An inspection robot has a thin plastic skirt with soft safety edges stuck on its outside. This part backs the skirt, so that a collision goes into the chassis. 200 a year, indoors.

Datum: middle of the base at floor level; x right, y backward, in mm.

- Skirt inside at z = 95: 464 x 492, corners cut by 57 in x and 52 in y and well rounded; it widens slightly upward. The edges outside cover z = 88 to 104.
- Support: nine 10 mm spacers with M5 screws, tops at z = 95, at (±114, ±233), (±219, ±140) and (0, -233).
- Six cover blocks stand on it, each with M4 threads at x = ±217.5 and ±226; y = -160, -42 and -14.
- Load: 60 kg at 0.5 m/s, or 7.5 J. The edge gives 10 mm, so a mean of about 750 N anywhere on this part at front or rear.
- Keep clear: wheels inside x = ±207.5; the battery's way out at the rear, x = ±104.

The hoop has to follow the skirt closely and carry a blow in its own plane. A flat ring does both, so it is laser-cut from 5 mm aluminium 5052-H32 with no further work.

Its outer edge runs 0.6 to 0.9 mm inside the skirt, which therefore meets it almost at once. The ring is 19.5 mm wide. That leaves 4.5 mm to the wheels and puts the metal where the bending is. It is open at the rear over the battery's way, and the spacers at x = ±114 hold it 10 mm from each free end.

The longest span at a loaded corner, from (114, 233) to (219, 140), is 140 mm. As a simple beam under 750 N it sees 750 × 140 / 4 / (5 × 19.5² / 6) = 83 MPa, about half the alloy's yield of 160 MPa, which leaves room for a peak of nearly twice that mean force.

Nine 5.5 mm holes take the spacers' screws, and twelve of 4.5 mm the cover blocks'.

The part in FreeCAD (millimetres):

```python
"""Bumper hoop. Stands on spacers close behind the skirt, and leads a blow on the safety edges into the bottom plate.
Its underside is drawn at z = 0, and lies 95 above the floor."""

import FreeCAD as App
import Part
from FreeCAD import Vector

BASE_W, BASE_L, BASE_R = 466, 494, 50  # the outline from which the hoop's edges are offset
BASE_BEVEL = (57, 52)
HOOP_OUT = -1.5
HOOP_IN = -21
COVER_BLOCK_YS = (-160, -42, -14)
COVER_BLOCK_BOLT_XS = (5.5, 14)
DOORWAY_W = 208
DOOR_Y = 244
PLATE_T = 5
CLEAR = {3: 3.4, 4: 4.5, 5: 5.5, 6: 6.6}
SIDES = (-1, 1)


def four(x, y):
    return [(i * x, j * y) for j in SIDES for i in SIDES]


HOOP_HOLES = four(114, 233) + four(219, 140) + [(0, -233)]
COVER_BLOCK_X = BASE_W / 2 + HOOP_IN
COVER_BLOCK_HOLES = [(s * (COVER_BLOCK_X + x), y) for s in SIDES for y in COVER_BLOCK_YS for x in COVER_BLOCK_BOLT_XS]


def circles(points, d):
    return [Part.makeCylinder(d / 2, PLATE_T, Vector(x, y, 0)) for x, y in points]


def symmetric(right, radius, grow=0):
    """A rounded polygon from the corners of its right half, listed from front to back."""
    corners = [Vector(x, y, 0) for x, y in right + [(-x, y) for x, y in reversed(right)]]
    normals = [(b - a).cross(Vector(0, 0, 1)).normalize() for a, b in zip(corners, corners[1:] + corners[:1])]
    arcs = []
    for i, corner in enumerate(corners):
        before, after = normals[i - 1], normals[i]
        center = corner - (before + after) * (radius / (1 + before.dot(after)))
        middle = (before + after).normalize()
        arcs.append([center + n * (radius + grow) for n in (before, middle, after)])
    edges = []
    for i, arc in enumerate(arcs):
        edges.append(Part.LineSegment(arcs[i - 1][2], arc[0]).toShape())
        edges.append(Part.Arc(*arc).toShape())
    return Part.Face(Part.Wire(edges))


def base_plan(grow=0):
    x, y = BASE_W / 2, BASE_L / 2
    return symmetric([(x - BASE_BEVEL[0], -y), (x, BASE_BEVEL[1] - y), (x, y - BASE_BEVEL[1]), (x - BASE_BEVEL[0], y)], BASE_R, grow)


def doorway():
    """The battery's way out through skirt and hoop."""
    return Part.makeBox(DOORWAY_W, 44, PLATE_T, Vector(-DOORWAY_W / 2, DOOR_Y - 4 - 44 / 2, 0))


def round_the_rim(outside, inside):
    up = Vector(0, 0, PLATE_T)
    rim = base_plan(outside).extrude(up).cut(base_plan(inside).extrude(up))
    return rim.cut(doorway())


hoop = round_the_rim(HOOP_OUT, HOOP_IN)
hoop = hoop.cut(circles(HOOP_HOLES, CLEAR[5]) + circles(COVER_BLOCK_HOLES, CLEAR[4]))

result = hoop
Part.show(result)
```
